- The springing element of a robot's force sensor: it must strain measurably under force and torque in any direction. Datum: its rear face and axis.
- Outer mount: a ledge from 54 to 82 mm diameter at the rear face. Six M4 screws come from behind at 30° and every 60°, and two 4 mm dowels stand at 120° and 240°, all on a 64 mm circle.
- Inner mount: a tool plate with a 30 mm hub face, 8 mm in front of the datum, and an 8 mm pilot. Six M4 screws sit on 21 mm at 0° and every 60°; four 4 mm dowels sit on 23 mm at 90°, 210°, 270° and 330°, with no play allowed.
- Six 4 x 4 mm strain gauges need flat places.
- Load: up to 56 N m, twisting or tilting.
- One per robot, 3,000 a year.

Three spokes between a stiff rim and a stiff hub give the gauges six places: one under each spoke for sideways shear, one on its flank for axial shear.

The disc is 8 mm thick and 81.8 mm across. Milled windows leave spokes 9 mm wide and about 12 mm long, with 3.5 mm corner radii. Tilting by 56 N m loads the worst spoke with about 1.8 kN and bends it at some 110 MPa; twisting gives about 50. I choose 7075-T6 so that these stay far below yield and the zero point holds.

Slip at a mount would look like load. With 4 kN in each screw and a friction of 0.15, the hub's six screws hold only 38 N m, so dowels carry the torque there; the rim's six hold 115. The rim has one reamed hole and one slot that points at it, which absorbs the pitch error. The slot leaves its dowel some 0.01 mm of play, so at the rim the dowels only back up the screws. The four hub holes are drilled and reamed together with the tool plate, and the two stay a numbered pair. Both dowel patterns also match with the spider upside down, which would turn the tool by 180°, so its number goes on the rear face, in sight as it is laid on the tool plate.

The part in build123d (millimetres):

```python
"""Sensor spider. z = 0 is the robot's tool face: the spider's rear face, the brief's datum, lies at z = -24, and its front faces +z."""

from dataclasses import dataclass
from functools import cache
from math import cos, radians, sin, tan
from build123d import *

FIT = 0.02
LEAD = 0.5
SPIDER_Z, SPIDER_T, SPIDER_R, SPIDER_RIM, SPIDER_HUB, SPOKE_W = -24, 8, 41, 27, 15, 9
SPIDER_SCREW_R = 32
HUB_SCREW_R = 10.5
SPOKE_ANGLES = (90, 210, 330)
SENSOR_PIN, HUB_PIN_R = (4, 12), 11.5  # at the hub the dowels carry the torque; at the rim they back up the screws' friction
HUB_PIN_ANGLES, RIM_PIN_ANGLES = (90, 210, 270, 330), (120, 240)  # uneven, so that each fits at one angle only, as long as the spider is the right way up
RIM_PIN_SLOT = 5.5  # the spider takes the first rim dowel in a hole and the second in a slot
PITCH = {2: 0.4, 3: 0.5, 4: 0.7, 5: 0.8, 6: 1, 8: 1.25, 20: 1.5}
CLEAR = {2: 2.4, 3: 3.4, 4: 4.5, 5: 5.5, 6: 6.6, 8: 8.5}
UP, DOWN = (0, 0, 1), (0, 0, -1)


def polar(r, angle, z=0):
    return (r * cos(radians(angle)), r * sin(radians(angle)), z)


def slope(angle):
    return tan(radians(angle))


def section(*corners, plane=Plane.XZ):
    """A sketch through corners (r, z). A third number chamfers that corner, or rounds it if negative."""
    with BuildSketch(plane) as sketch:
        with BuildLine():
            Polyline(*[c[:2] for c in corners], close=True)
        make_face()
        for r, z, size in [c for c in corners if len(c) == 3]:
            corner = sketch.vertices().sort_by_distance((r, z, 0))[0]
            chamfer(corner, size) if size > 0 else fillet(corner, -size)
    return sketch.sketch


def pin_slot(at, angle, d, length):
    """Its flanks fit a dowel of diameter d. It points at the other dowel, or at the pilot, and so takes up the error in their distance."""
    with BuildSketch(Plane(at, x_dir=polar(1, angle), z_dir=UP)) as slot:
        SlotOverall(length, d + FIT)
    return slot.sketch


@dataclass(frozen=True)
class Bore:
    """A hole from its mouth inward: "clear" and "ream" at size d, "tap" with thread d to that depth, "dot" little more than the drill's point."""

    kind: str
    at: tuple
    way: tuple
    d: float
    depth: float
    through: bool = False
    head: tuple = ()  # counterbore: diameter, depth
    sink: float = 0  # countersink diameter
    sunk: float = 0  # how far the countersink's edge lies under the face
    pitch: float = 0  # if not coarse

    lead = property(lambda h: h.pitch or PITCH[h.d])
    drill = property(lambda h: round(h.d - h.lead, 2) if h.kind == "tap" else h.d - 0.2 * (h.kind == "ream"))
    drilled = property(lambda h: h.depth if h.through or h.kind == "clear" else h.depth + (2 * h.lead if h.kind == "tap" else 0.6))

    def solid(self):
        r, core = self.d / 2, self.drill / 2
        mouth = [(r, 0)]
        if self.head:
            mouth = [(self.head[0] / 2, 0), (self.head[0] / 2, self.head[1]), (r, self.head[1])]
        if self.sink:
            mouth = [(self.sink / 2, 0), (self.sink / 2, self.sunk), (r, self.sunk + self.sink / 2 - r)]
        tip = [(0, self.depth)] if self.drilled == self.depth else [(core, self.depth), (core, self.drilled), (0, self.drilled + core * slope(31 if self.kind == "dot" else 20))]
        outline = Wire.make_polygon([(x, 0, z) for x, z in [(0, 0), *mouth, (r, self.depth), *tip]])
        return Plane(self.at, z_dir=self.way).location * Solid.revolve(Face(outline), 360, Axis.Z)


def on_circle(kind, r, angles, z, way, d, depth, **more):
    return [Bore(kind, polar(r, a, z), way, d, depth, **more) for a in angles]


def drill(holes):
    add([h.solid() for h in holes], mode=Mode.SUBTRACT)


def evenly(count, first=0):
    return [first + k * 360 / count for k in range(count)]


SPIDER_TOP = SPIDER_Z + SPIDER_T


def sensor_spider_section():
    """The dowels locate it, so its rim has play in the shell."""
    return section((4, SPIDER_Z), (SPIDER_R - 0.1, SPIDER_Z, LEAD), (SPIDER_R - 0.1, SPIDER_TOP, LEAD), (4, SPIDER_TOP, LEAD))


def spider_windows():
    with BuildSketch(Plane.XY.offset(SPIDER_Z)) as windows:
        Circle(SPIDER_RIM)
        Circle(SPIDER_HUB, mode=Mode.SUBTRACT)
        with PolarLocations(SPIDER_RIM, 3, SPOKE_ANGLES[0]):
            Rectangle(2 * SPIDER_RIM, SPOKE_W, mode=Mode.SUBTRACT)
        fillet([v for v in windows.vertices() if abs(v.Y) > 0.01], 3.5)
    return windows.sketch


def sensor_spider_holes():
    return (on_circle("tap", SPIDER_SCREW_R, evenly(6, 30), SPIDER_TOP, DOWN, 4, SPIDER_T, through=True)
            + on_circle("clear", HUB_SCREW_R, evenly(6), SPIDER_TOP, DOWN, CLEAR[4], SPIDER_T)
            + on_circle("ream", SPIDER_SCREW_R, RIM_PIN_ANGLES[:1], SPIDER_TOP, DOWN, SENSOR_PIN[0], SPIDER_T, through=True))


def spider_pin_slot():
    return pin_slot(polar(SPIDER_SCREW_R, RIM_PIN_ANGLES[1], SPIDER_Z), sum(RIM_PIN_ANGLES) / 2 + 90, SENSOR_PIN[0], RIM_PIN_SLOT)


SPIDER_PIN_HOLES = on_circle("ream", HUB_PIN_R, HUB_PIN_ANGLES, SPIDER_Z, UP, SENSOR_PIN[0], SPIDER_T, through=True)


@cache
def make_sensor_spider():
    with BuildPart() as spider:
        revolve(sensor_spider_section(), Axis.Z)
        extrude(spider_windows(), amount=SPIDER_T, mode=Mode.SUBTRACT)
        extrude(spider_pin_slot(), amount=SPIDER_T, mode=Mode.SUBTRACT)
        drill(sensor_spider_holes() + SPIDER_PIN_HOLES)
    return spider.part


result = make_sensor_spider()
```
